Two of these arms carry the blade of a carton fork, and both are joined for good to the blade's underside and to an upright heel plate. Taking the heel's rear face and the fork's top as datum, the blade is 3 mm thick, 180 mm wide and reaches 549 mm out, while the heel goes down to 185 mm. The lowered fork dips into a notch of the vehicle's deck, whose edge lies 85 mm from the heel and must stay 25 mm away for fingers. A 30 kg carton is the daily load, but a stalled lift can put 1.85 kN on the pair 534 mm out; 300 arms a year are needed, slim toward the tip, where they slide in under cartons.

The arm is an L cut from one plate, so no weld lies in its most loaded corner. That corner is rounded to 15 mm. The upright leg is 59 mm deep, which keeps 26 mm from the deck's edge.

Bending grows toward the heel, so the arm tapers. Its lower edge lies 40 mm below the fork's top at the leg and 12 mm at the tip, 534 mm out. The weakest section is not the root but about 354 mm out. There the two arms and the blade together have a section modulus of about 1,630 mm³, and the stalled lift gives 1,850 x 180 / 1,630 = 204 MPa.

That calls for S355, at 6 mm thick. The arm is laser cut, and its edges are brushed to 0.3 mm because hands meet them.

The model, in OpenSCAD:

```openscad
// Fork tine. The fork yields from 3.2 kN at its tip; the lift, stalled at its peak, gives 1.85 kN there.
// x runs toward the tip, and the heel's rear face lies at x = -104; y runs up, and the fork's top is y = 0.

$fn = 96;

EDGE_BREAK = 0.3;  // sheets that a hand meets and that are too large for the tumbler are brushed to this, before they are folded and coated
MAST_Y = -205;
MAST_D = 120;
GUIDE_H = 24;
RAIL_SEAT = [16, 1];  // width and depth of the seat milled into the lift's mast for the rail that guides the fork
RAIL_Y = MAST_D / 2 - RAIL_SEAT[1];
CARRIAGE_Y = MAST_Y + RAIL_Y + GUIDE_H;
CARRIAGE_T = 12;
CARRIAGE_Z = [-185, 115];
HEEL_Y = CARRIAGE_Y + CARRIAGE_T;
HEEL_T = 6;
FORK_TIP = 445;
BLADE_T = 3;
TINE_T = 6;
TINE_ROOT = 40;
TINE_END = 12;
LEG_Y = -45;

back = HEEL_Y + HEEL_T;
tip = FORK_TIP - 15;
side = [
    [back, -BLADE_T],
    [back, CARRIAGE_Z[0]],
    [LEG_Y, CARRIAGE_Z[0]],
    [LEG_Y, -TINE_ROOT],
    [tip, -TINE_END],
    [tip, -BLADE_T]
];
radii = [0, 0, 8, 15, 5, 0];  // one for each corner of side

// Inward normal of the edge from a to b, in a counterclockwise outline.
function normal(a, b) = [a.y - b.y, b.x - a.x] / norm(b - a);

// The points of corner p between its neighbours a and b, rounded by r and moved inward by inset.
function corner(a, p, b, r, inset) =
    let (
        n1 = normal(a, p),
        n2 = normal(p, b),
        miter = (n1 + n2) / (1 + n1 * n2),
        turn = atan2(n1.x * n2.y - n1.y * n2.x, n1 * n2),
        start = atan2(n1.y, n1.x),
        radius = sign(turn) * r,  // negative in an inner corner
        steps = $fn / 4
    )
    r == 0
        ? [p + inset * miter]
        : [for (i = [0 : steps])
            let (angle = start + turn * i / steps)
            p + radius * miter - (radius - inset) * [cos(angle), sin(angle)]];

// A counterclockwise outline through the points, with rounded corners, moved inward by inset.
function outline(points, radii, inset = 0) =
    let (n = len(points))
    [for (i = [0 : n - 1])
        each corner(points[(i + n - 1) % n], points[i], points[(i + 1) % n], radii[i], inset)];

// A sheet of thickness t, centred on z = 0, with its cut edges chamfered on both sides.
module sheet(points, radii, t, edge) {
    layers = [[-t / 2, edge], [-t / 2 + edge, 0], [t / 2 - edge, 0], [t / 2, edge]];  // height and inset
    n = len(outline(points, radii));
    last = len(layers) - 1;
    polyhedron(
        points = [for (layer = layers)
            for (p = outline(points, radii, layer[1])) [p.x, p.y, layer[0]]],
        faces = [
            [for (i = [0 : n - 1]) i],
            [for (i = [n - 1 : -1 : 0]) last * n + i],
            for (k = [0 : last - 1], i = [0 : n - 1])
                let (j = (i + 1) % n)
                [k * n + i, (k + 1) * n + i, (k + 1) * n + j, k * n + j]
        ],
        convexity = 4
    );
}

sheet(side, radii, TINE_T, EDGE_BREAK);
```
